The hip housing of a wearable arm support has a wing on each side. This part is the left wing's rear and outer shell. A metal frame inside carries the assist load; the shell covers it and anchors one harness strap.

Positions run round the rear face from the product's middle, then up from the wing's lower edge, in mm.
- Rear face: 400 mm radius for 15.5°, then 124 mm for 70.5°, then straight.
- Middle shell: glued on at a plane 75 mm left of the middle.
- Front cover: meets this shell 9 mm from the wearer's side. Screws: M3 at (101, 103) and (100, 13), M4 at (277, 127) and (311, 104), put in from outside.
- A separate side panel fills the lower front.
- Strap: one M4 screw at (130, 103). It may have to take half the device's weight, 36 N.

The housing is 48 mm deep at the column and 28 mm from 200 mm on. 100 a year.

The shape curves in two directions and 100 a year would not pay for a mould, so it is sintered in PA12. It is painted after gluing, which hides the joint.

As the frame inside takes the load, the wall is only 1.8 mm. At the glued plane it turns inward into a flange 8 mm wide and 2 mm thick, because the bare edge of the wall would give the glue too little area.

Each cover screw has a boss, 8.6 mm across for M3 and 11 mm for M4. The heads sink into wells and clamp on 8 or 10 mm of nylon, so standard 12 and 16 mm screws fit.

The strap's M4 screw goes into a brass insert in a 14 mm boss, since a thread in nylon would wear as the strap is changed. The boss stands 2 mm proud, which gives the webbing a flat seat on the curved wall.

The opening leaves 0.8 mm round the side panel, an even visible joint that hides small errors. Elsewhere the wall is pierced only for the screws, as a hole that no screw, cable or other piece uses would only let in dirt.

The model, in CadQuery:

```python
"""Wing shell left.

It is shaped in the product's axes: x back, y to the wearer's right from the middle, z up from the wing's lower edge.
The finished solid has its origin in the glued plane, at z = 0, and its x axis is turned 32 degrees from straight back toward the wearer's right.
"""

import math
import cadquery as cq

CLEAR = {3: 3.4, 4: 4.5}
COUNTERBORE = {3: 6.2, 4: 8}
INSERT_L = {3: 4, 4: 6}
BOSS = {3: 8.6, 4: 11}
WALL = 2
SPINE_R, SPINE_X, SPINE_Z = 700, -6, 260  # radius and crown of the back face
COLUMN_D = 48
COLUMN_FOOT = 203
COVER_D = 9  # depth of the covers on the wearer's side
BACK_BEVEL = 12
BOSS_RISE = {3: 3, 4: 0.5}
WELL_FLOOR = {3: 8, 4: 10}
HIP_PLAN, HIP_PLAN_Z = [(400, 15.5), (124, 70.5)], 80  # radius and angle of the back face's arcs, from the middle outward
BOND_Y, BOND_FLANGE = 75, 8  # the hip's shell and cover are each sintered in three sections, bonded so far from the middle and painted over
WING_SWEEP = 32
WING_D, WING_TAPER, WING_WALL = 28, (50, 200), 1.8  # the wings' depth, where it goes over from the column's, and their outer wall
HIP_ROWS = [(32, 245, -32, 245), (32, 225, -32, 225), (32, 205, -32, 205), (35, 178, -38, 150), (43, 152, -48, 80), (56, 134, -44, 16), (75, 123, -12, 0),
            (103, 118, 52, 0), (142, 117, 126, 0), (190, 121, 190, 0), (237, 132, 237, 1), (273, 143, 273, 4), (299, 138, 297, 8), (320, 120, 314, 11),
            (333, 92, 329, 14), (347, 72, 343, 17), (363, 57, 357, 20)]
HIP_SCREWS = [(31, 156, 3), (50, 122, 3), (101, 103, 3), (100, 13, 3), (277, 127, 4), (311, 104, 4)]  # way round, height, thread
PANEL = [(-290, 72, 0), (-220, 86, 8), (-165, 124, 40), (-108, 90, 40), (-118, 44, 30), (-152, -8, 0), (-290, -8, 0)]  # from the side: x, z, corner radius
PANEL_GAP = 0.8
PANEL_SCREWS = [(245, 32), (339, 40), (316, 68)]
ANCHOR_WAY, ANCHOR_Z, ANCHOR_PROUD = 130, 103, 2  # where a harness strap is screwed to a wing


def sin(degrees):
    return math.sin(math.radians(degrees))


def cos(degrees):
    return math.cos(math.radians(degrees))


def peg(on, d, z0, z1):
    return cq.Workplane(on).workplane(offset=z0).circle(d / 2).extrude(z1 - z0)


def back_x(z):
    return SPINE_X - SPINE_R + math.sqrt(SPINE_R ** 2 - (z - SPINE_Z) ** 2)


def wrap(way, z, depth=0):
    """The point that lies so far round the hip to the left, at height z, and so deep under the back face."""
    ahead, out, turn, left = 0, 0, 0, abs(way)
    for r, angle in HIP_PLAN:
        step = min(angle, math.degrees(left / r))
        ahead, out = ahead + r * (cos(turn) - cos(turn + step)), out + r * (sin(turn + step) - sin(turn))
        turn, left = turn + step, left - r * math.radians(step)
    lean = (back_x(z) - back_x(HIP_PLAN_Z)) * cos(90 * turn / sum(angle for _, angle in HIP_PLAN))
    return cq.Vector(
        back_x(HIP_PLAN_Z) + lean - ahead - left * sin(turn) - depth * cos(turn),
        -math.copysign(1, way) * (out + left * cos(turn) - depth * sin(turn)),
        z,
    )


def frame_depth(way):
    t = min(max((abs(way) - WING_TAPER[0]) / (WING_TAPER[1] - WING_TAPER[0]), 0), 1)
    return COLUMN_D + (WING_D - COLUMN_D) * t * t * (3 - 2 * t)


def frame_section(row, slants, wall):
    """The outline across one row of the back shell; with a wall, that of the room inside."""
    top, bottom = cq.Vector(*row[:2]), cq.Vector(*row[2:])
    span = (bottom - top).Length

    def point(along, under):
        spot = top + (bottom - top) * (along / span)
        if under is None:
            under = frame_depth(spot.x) - COVER_D + bool(wall)
        return wrap(spot.x, spot.y, under)

    def across(a, b, under):
        return cq.Edge.makeSpline([point(a + (b - a) * k / 4, under) for k in range(5)], parameters=list(range(5)))

    bevel = BACK_BEVEL - 0.6 * wall
    corner = [(wall + bevel * a, wall + bevel * b) for a, b in ((0, 1), (0, 0.7), (0.38, 0.38), (0.7, 0), (1, 0))]
    first = [(a * slants[0], b) for a, b in corner]
    last = [(span - a * slants[1], b) for a, b in corner[::-1]]
    return cq.Wire.assembleEdges([
        cq.Edge.makeLine(point(first[0][0], None), point(*first[0])),
        cq.Edge.makeBezier([point(*p) for p in first]),
        across(first[-1][0], last[0][0], wall),
        cq.Edge.makeBezier([point(*p) for p in last]),
        cq.Edge.makeLine(point(*last[-1]), point(last[-1][0], None)),
        across(last[-1][0], first[0][0], None),
    ])


def eased(rows, parts=3):
    """More rows, on curves that pass through the given ones and never overshoot them."""
    rates = [[v - u for u, v in zip(a, b)] for a, b in zip(rows, rows[1:])]
    slopes = [rates[0], *([2 * p * q / (p + q) if p * q > 0 else 0 for p, q in zip(a, b)] for a, b in zip(rates, rates[1:])), rates[-1]]
    return [[(1 + 2 * t) * (1 - t) ** 2 * a + t * (1 - t) ** 2 * p + t * t * (3 - 2 * t) * b + t * t * (t - 1) * q for a, b, p, q in zip(rows[k], rows[k + 1], slopes[k], slopes[k + 1])]
            for k in range(len(rates)) for t in (n / parts for n in range(parts))] + [rows[-1]]


def hip_body(wall=0):
    """The left wing, flowing out of the column's foot; it runs on past the middle."""
    rows = eased(HIP_ROWS)
    rows[-1] = [v - wall * (k % 2 == 0) for k, v in enumerate(rows[-1])]
    wires = []
    for k, row in enumerate(rows):
        before, after = rows[max(k - 1, 0)], rows[min(k + 1, len(rows) - 1)]
        across = cq.Vector(*row[2:]) - cq.Vector(*row[:2])
        slants = [1 / max(math.sin(across.getAngle(cq.Vector(*after[i:i + 2]) - cq.Vector(*before[i:i + 2]))), 0.5) for i in (0, 2)]
        wires.append(frame_section(row, slants, wall))
    return cq.Solid.makeLoft(wires)


def facing_out(way, z, depth):
    """A plane so deep under the back face: x up, z outward."""
    return cq.Plane(wrap(way, z, depth), (0, 0, 1), wrap(way, z) - wrap(way, z, 1))


def on_seam(way, z, d=3):
    """Where the bosses of shell and cover meet; z points outward."""
    return facing_out(way, z, frame_depth(way) - COVER_D - BOSS_RISE[d])


def hip_stretch(y0, y1):
    return cq.Workplane("XY").box(500, y1 - y0, COLUMN_FOOT + 20, centered=False).translate((-400, y0, -20))


def panel_prism(gap):
    outline = cq.Workplane("XZ", origin=(0, -100, 0)).moveTo(*PANEL[0][:2])
    points = [cq.Vector(x, z) for x, z, _ in PANEL]
    for k in range(1, len(PANEL)):
        here, r = points[k], PANEL[k][2]
        if r:
            back = (points[k - 1] - here).normalized()
            on = (points[(k + 1) % len(points)] - here).normalized()
            half = back.getAngle(on) / 2
            start, end = here + back * (r / math.tan(half)), here + on * (r / math.tan(half))
            middle = here + (back + on).normalized() * (r / math.sin(half) - r)
            outline = outline.lineTo(start.x, start.y).threePointArc((middle.x, middle.y), (end.x, end.y))
        else:
            outline = outline.lineTo(here.x, here.y)
    return outline.close().offset2D(gap).extrude(200)


def wing():
    """The left wing's back shell with its bosses, before the panel is parted from it."""
    bosses = [peg(on_seam(way, z, d), BOSS[d], 0, COLUMN_D).val() for way, z, d in HIP_SCREWS + [(*spot, 3) for spot in PANEL_SCREWS]]
    bond_rib = hip_stretch(-BOND_Y - WALL, WALL - BOND_Y).val()
    room = hip_body(WING_WALL).cut(bond_rib, *bosses)
    top = next(z for way, z, _, _ in HIP_ROWS if way >= BOND_Y)
    window = cq.Solid.makeLoft([frame_section((BOND_Y + way, top, BOND_Y + way, 0), (1, 1), BOND_FLANGE) for way in (-10, 5, 20)])
    return cq.Workplane(obj=hip_body()).cut(cq.Workplane(obj=room)).cut(cq.Workplane(obj=window))


def back_half():
    shell = wing().cut(panel_prism(PANEL_GAP))
    for way, z, d in HIP_SCREWS:
        on = on_seam(way, z, d)
        shell = shell.cut(peg(on, CLEAR[d], -1, WELL_FLOOR[d]))
        shell = shell.cut(peg(on, COUNTERBORE[d], WELL_FLOOR[d], 2 * COLUMN_D))
    return shell


def make_wing_shell_left():
    # The pad on a wing that the harness is screwed to: x up, z outward.
    anchor = facing_out(ANCHOR_WAY, ANCHOR_Z, -ANCHOR_PROUD)
    return (
        back_half()
        .intersect(hip_stretch(-300, -BOND_Y))
        .union(peg(anchor, BOSS[4] + 3, -9, 0))
        .cut(peg(anchor, 4 + 1, -INSERT_L[4] - 1, 1))
        .translate((-back_x(HIP_PLAN_Z), BOND_Y, 0))
        .rotate((0, 0, 0), (0, 0, 1), -WING_SWEEP)
    )


result = make_wing_shell_left()
```
